Two of these stand 110 mm apart, one on each side of a 24 mm floor plate, which reaches from 75 mm behind a slewing axis to 305 mm in front, and carry the pivots of a balancing arm. Measured from that axis and the floor plate's underside, a 52 mm bearing lies 270 mm forward and 805 up, and a 62 mm bearing, whose cap has four M6 screws on an 86 mm circle, 270 forward and 570 up; the pair takes 11 kN forward at the upper and 11 kN back at the lower, and up to 10 kN more up on one and down on the other. Behind them a counterweight sinks to a plane that rises forward at 48° through a point 21 mm forward and 229 up, and comes no further forward than 91 mm; 240 are made a year. The floor plate is screwed on a slewing spindle, whose face is 108 mm across, and a 2 mm lid over those screws takes two M4 screws, 140 mm apart, in the back edge of each part.

The two pivots load the pair with 11 kN × 0.235 m = 2.6 kN m. I cut each cheek from 10 mm S355 plate with a post 137 mm wide. At the weakest section, through the lower bearing's hole, the pair sees about 55 MPa.

A 45 mm radius round the upper bearing leaves 19 mm of metal, and 53 mm round the lower one gives room for the cap's screws. The back edge slopes at 48°, about 12 mm under the sunken counterweight, and has two M4 threads for a lid. A triangular window with 10 mm corners opens the lower part.

The foot ends 2 mm above the floor plate's underside, so that the head stands on the plate's machined face alone while it is welded and bored. The spindle's 108 mm face ends 1 mm short of each cheek. Welding moves the cheeks, so both bearing holes are bored in line afterwards.

The model, in CadQuery:

```python
"""Head cheek, lying flat: x runs forward from the slewing axis, y up from the floor plate's underside, and z through the plate."""

import math
import cadquery as cq

PIVOT_X, PIVOT_Z = 270, 2770  # upper bearing, from the slewing axis and the workshop's floor
PIVOT_GAP = 235  # between the upper and the lower bearing
LIFT_UP = 48
PITCH = {4: 0.7, 5: 0.8, 6: 1, 8: 1.25, 10: 1.5, 12: 1.75, 16: 2}
TAP_DRILL = {4: 3.3, 5: 4.2, 6: 5, 8: 6.8, 10: 8.5, 12: 10.2, 16: 14}


def circle_of(pcd, count, start=0):
    return [(pcd / 2 * math.cos(a), pcd / 2 * math.sin(a)) for a in (math.radians(start + 360 * k / count) for k in range(count))]


def sin(angle):
    return math.sin(math.radians(angle))


def cos(angle):
    return math.cos(math.radians(angle))


COLUMN_TOP = 1870
PLATE_T = 12
SLEW_CONE_H = 49
DISC_T = 5.6
DISC_GAP = 28
HEAD_Z = COLUMN_TOP + PLATE_T + DISC_GAP + DISC_T + SLEW_CONE_H
CHEEK_T = 10
HEAD_BACK, HEAD_FRONT, HEAD_HEEL, POST_BACK, POST_TOP = -75, 305, 105, 168, 715
HEAD_PIVOT = PIVOT_Z - HEAD_Z
UPPER_LUG, LOWER_LUG = 45, 53
WINDOW_X, WINDOW_Z, WINDOW_LENGTH = 45, 108, 158
CHEEK_FOOT = 2
LID_FROM = 12
LID_SCREWS = (15, 155)
BALL_OD = 62
BALL_SLIP = BALL_OD + 0.02
SPHERICAL_OD = 52
SPHERICAL_SLIP = SPHERICAL_OD + 0.02
CAP_SCREWS = circle_of(86, 4, 45)


def drill(plane, points, d, depth):
    """Holes from faces; the plane looks out of the face."""
    return cq.Workplane(plane).pushPoints(points).circle(d / 2).extrude(-depth)


def tap(body, plane, points, size, depth):
    """Blind metric threads, drilled three pitches deeper."""
    body = body.cut(drill(plane, points, size, depth))
    return body.cut(drill(plane, points, TAP_DRILL[size], depth + 3 * PITCH[size]))


HEAD_KNEE = HEAD_HEEL + (POST_BACK - HEAD_BACK) * sin(LIFT_UP) / cos(LIFT_UP)  # the slope lies along the lowered counterweight
HEAD_SLOPE = cq.Plane(
    origin=(HEAD_BACK, HEAD_HEEL, CHEEK_T / 2),
    xDir=(cos(LIFT_UP), sin(LIFT_UP), 0),
    normal=(-sin(LIFT_UP), cos(LIFT_UP), 0),
)

upper = cq.Workplane("XY", origin=(PIVOT_X, HEAD_PIVOT, 0))
lower = cq.Workplane("XY", origin=(PIVOT_X, HEAD_PIVOT - PIVOT_GAP, 0))

cheek = (
    cq.Workplane("XY")
    .polyline([
        (HEAD_BACK, CHEEK_FOOT),
        (HEAD_FRONT, CHEEK_FOOT),
        (HEAD_FRONT, HEAD_PIVOT),
        (PIVOT_X - 36, HEAD_PIVOT + 24),
        (POST_BACK, POST_TOP),
        (POST_BACK, HEAD_KNEE),
        (HEAD_BACK, HEAD_HEEL),
    ])
    .close()
    .extrude(CHEEK_T)
    .edges("|Z")
    .filter(lambda e: e.Center().x < POST_BACK + 1 and e.Center().y > HEAD_HEEL - 1)
    .fillet(20)
    .union(upper.circle(UPPER_LUG).extrude(CHEEK_T))
    .union(lower.circle(LOWER_LUG).extrude(CHEEK_T))
    .cut(lower.pushPoints(CAP_SCREWS).circle(6 / 2).extrude(CHEEK_T))
    .cut(upper.circle(SPHERICAL_SLIP / 2).extrude(CHEEK_T))
    .cut(lower.circle(BALL_SLIP / 2).extrude(CHEEK_T))
)

far = WINDOW_X + WINDOW_LENGTH
window = (
    cq.Workplane("XY")
    .polyline([(WINDOW_X, WINDOW_Z), (far, WINDOW_Z), (far, WINDOW_Z + WINDOW_LENGTH * sin(LIFT_UP) / cos(LIFT_UP))])
    .close()
    .extrude(CHEEK_T)
    .edges("|Z")
    .fillet(10)
)
cheek = cheek.cut(window)
cheek = tap(cheek, HEAD_SLOPE, [(LID_FROM + s, 0) for s in LID_SCREWS], 4, 10)

result = cheek
```
